The pawl of a walking brace's clutch drops in and out once a step, for a million steps. Datum is its shaft's axis, X right and Y up; the shaft is 7.02 mm and pressed in. The 22 mm ratchet ring, 3.5 mm thick, turns about (19.9, 10.6). Its round gullets have 0.8 mm radius, and the one to catch is centred at (8.9, 10.9). The tooth pushes with 360 N, 455 N in overload, roughly towards the shaft. Released, the pawl swings 18 degrees away from the ring, to a 2.5 mm stop pin at (-0.4, 12.4). Two 2 mm pins that turn with the ring throw it over: one, 16.5 mm from the ring's axis, presses on its back to drop it in, and one at 12.8 mm lifts it out from below. It must stay by itself in either place, using a sprung 2.5 mm ball that points up at it from below; the ball's housing ends at Y = -7.5. Greased, but exposed to sweat; 20 a year.

Clicking over the teeth and then holding 360 N, a million times, needs a hard surface, and sweat needs stainless, so it is 420: milled soft, hardened to at least 46 HRC, then ground in the bore to 7 mm for the press fit.

The tip has a 0.6 mm radius and seats in the 0.8 mm gullet. Its underside is hooked by 35 degrees. The tip touches the wider gullet along a line 3 mm long. Their relative radius is 1 / (1/0.6 - 1/0.8) = 2.4 mm, so by Hertz the pressure peaks at √(455 / 3 × 110 000 / (π × 2.4)) = 1490 MPa in overload, and at 1320 MPa under 360 N. At 46 HRC the steel yields at about 1250 MPa, and under a line contact only at some 1.7 times that, 2100 MPa, so the tip is not dented. Against pitting in a million steps there is little to spare: 46 HRC is the least that will do. The hub has a 5 mm radius, leaving 1.5 mm round the bore.

The tail does the holding. It reaches 7.3 mm from the axis, to 0.2 mm from the ball's housing, and leans 10 degrees to one side when the tip is seated. The ball therefore pushes on one flank for the first 10 degrees of swing and on the other for the last 8, which gives two stable places. The tail's end is rounded to 1 mm so that the ball rides over it.

The part in build123d (millimetres):

```python
"""Pawl."""

from math import acos, cos, degrees, radians, sin
from build123d import *

PAWL_CENTRES, PAWL_BEARING = 22.5, 208  # distance and direction from the ratchet ring's axis
PAWL_AT = (PAWL_CENTRES * cos(radians(PAWL_BEARING)), PAWL_CENTRES * sin(radians(PAWL_BEARING)))
SEAT_D = 7
RATCHET_D = 22
GULLET_R = 0.8
PAWL_T, PAWL_HUB_R, PAWL_TIP_R, PAWL_HOOK = 3, 5, 0.6, 35
PAWL_MEETS = 178
CAM_R, CAM_TIP_R, CAM_OVER = 7.3, 1, 10  # the tail's round end meets the plunger's ball at 29 degrees, and passes it after CAM_OVER degrees


def polar(radius, angle):
    return Vector(radius * cos(radians(angle)), radius * sin(radians(angle)))


def pawl_outline():
    """The pawl about its shaft, with its tip seated in a gullet."""
    gullet = polar(RATCHET_D / 2, PAWL_MEETS) - Vector(PAWL_AT)
    tip = gullet + gullet.normalized() * (GULLET_R - PAWL_TIP_R - 0.01)
    cam = polar(CAM_R - CAM_TIP_R, 270 - CAM_OVER)
    spread = degrees(acos((PAWL_HUB_R - CAM_TIP_R) / cam.length))
    flanks = [270 - CAM_OVER - spread, 270 - CAM_OVER + spread]

    def to_hub(start, normal, way):  # where an arc that leaves the tip runs into the hub: round it (-1) or hollow (1)
        radius = (start.length**2 - PAWL_HUB_R**2) / (2 * (way * PAWL_HUB_R - start.dot(normal)))
        return (start + normal * radius).normalized() * way * PAWL_HUB_R

    top, under = tip + polar(PAWL_TIP_R, 90), tip + polar(PAWL_TIP_R, PAWL_HOOK - 90)
    with BuildSketch() as outline:
        with BuildLine():
            ThreePointArc(under, tip + polar(PAWL_TIP_R, 0), top)
            back = TangentArc(top, to_hub(top, polar(1, -90), -1), tangent=(-1, 0))
            throat = TangentArc(under, to_hub(under, polar(1, PAWL_HOOK - 90), 1), tangent=polar(1, PAWL_HOOK + 180))
            TangentArc(back @ 1, polar(PAWL_HUB_R, flanks[0]), tangent=back % 1)
            TangentArc(throat @ 1, polar(PAWL_HUB_R, flanks[1]), tangent=throat % 1)
            for flank in flanks:
                Line(polar(PAWL_HUB_R, flank), cam + polar(CAM_TIP_R, flank))
            ThreePointArc(*[cam + polar(CAM_TIP_R, a) for a in (flanks[0], 270 - CAM_OVER, flanks[1])])
        make_face()
    return outline.sketch


outline = pawl_outline()
with BuildPart() as pawl:
    extrude(outline, amount=PAWL_T, dir=(0, 0, 1))
    Hole(SEAT_D / 2)

result = pawl.part
```
